Draughts and uneven warmth upset a thermal flow sensor, so this piece must enclose it. The sensor stands on an aluminium base, in a recess 24.2 x 12.2 mm and 1 mm deep with corners of 3.1 mm radius; measured from the middle of the recess floor, its parts reach 10.5 mm to either end, 4 mm to front and back, and 18.1 mm up. Three thin leads, 1.6 mm apart, come out towards the back at a height of 2.1 mm and are already soldered when this piece goes on from above. A bracket stands 6.8 mm in front of the middle, a circuit board's lower edge is 22 mm above the floor, the air is at 5 to 50 °C, no load acts, and 2,000 a year are required.

Aluminium spreads heat well, so the whole shell stays near one temperature. A can drawn in one piece from 3003 sheet has no seams for draughts to enter.

It measures 24 x 12 mm outside and drops into the recess with 0.1 mm all round for resin. At 20 mm high it ends 1.9 mm below the board, and it clears the bracket by 0.8 mm. The 0.5 mm wall leaves 23 x 11 x 19.5 mm inside, so the sensor's parts don't touch it. Corners of 3 mm and a rounded top edge suit drawing.

A notch 4 mm wide and 4 mm high, with a round top, is cut in the back wall. It is open at the bottom, so the can passes down over the soldered leads. The resin that bonds the can also closes the notch.

The model, in CadQuery:

```python
"""Sensor can."""

import cadquery as cq

CAN_L = 24
CAN_W = 12
CAN_H = 20
CAN_T = 0.5
CAN_R = 3
CAN_NOTCH_W = 4
CAN_NOTCH_Z = 2


def rounded_box(length, width, height, radius):
    return (
        cq.Workplane("XY")
        .box(length, width, height, centered=(True, True, False))
        .edges("|Z")
        .fillet(radius)
        .faces(">Z")
        .edges()
        .fillet(radius - 0.2)
    )


def drawn_shell(length, width, height, radius, wall):
    return rounded_box(length, width, height, radius).faces("<Z").shell(-wall)


notch = (
    cq.Workplane("XZ")
    .slot2D(2 * CAN_NOTCH_Z + CAN_NOTCH_W, CAN_NOTCH_W, 90)
    .extrude(-CAN_W)
)

can = drawn_shell(CAN_L, CAN_W, CAN_H, CAN_R, CAN_T).cut(notch)

result = can
```
